Under a parts cart, two axles hang from posts well below the chassis. At each side a level member is to tie the front and back axle hangers together, so that starting and stopping don't rock them.

Datum: half way between the axles, at axle height, on the cart's centreline; x sideways, y along the cart.
- Hanger edges at y = ±1270, from x = 724 to 744, reaching from 55 below the axle to 60 above
- A 15 mm plate closes each end of the member and meets the hanger
- Wheel flanges begin at y = ±1288, outside x = 796
- Two struts, 60 square, come down to 40 above the axle at y = ±450, centred on x = 772
- Peak drive force 4 kN for both sides together
- 80 a year

Strength is no issue: 2 kN a side would be carried by almost any section. What sets the size is what the member has to meet.

It must reach up to the struts, 40 above the axle, and stay within the hanger's edge. A tube 80 high, centred on the axle, does both. Sideways it must cover the hanger from x = 724 and the struts out to 802. A tube 80 wide, centred on 764, runs from 724 to 804. That makes it square, 80 x 80, with a wall of 5.

Its outer side reaches past the inner face of the wheels, so it has to end before them. Sawn to 2510 and closed with the two 15 mm plates, it fills the 2540 between the hangers and stays 18 off the wheel flanges.

Mild steel tube, two square cuts and no holes: everything is welded to it.

The model, in CadQuery:

```python
"""Cart sill. Origin: the middle of the tube, half way between the axles at axle height, 764 beside the cart's centreline."""

import cadquery as cq

PLATE = 15
AXLE_Y = 1380
HANGER_HALF = 110
CART_TUBE = (80, 80, 5)
SILL_HALF = AXLE_Y - HANGER_HALF - PLATE


def tube(section, half):
    """Cold-formed box section, EN 10219."""
    width, height, wall = section
    outer = (
        cq.Workplane("XZ")
        .rect(width, height)
        .extrude(half, both=True)
        .edges("|Y")
        .fillet(2 * wall)
    )
    bore = (
        cq.Workplane("XZ")
        .rect(width - 2 * wall, height - 2 * wall)
        .extrude(half, both=True)
        .edges("|Y")
        .fillet(wall)
    )
    return outer.cut(bore)


result = tube(CART_TUBE, SILL_HALF)
```
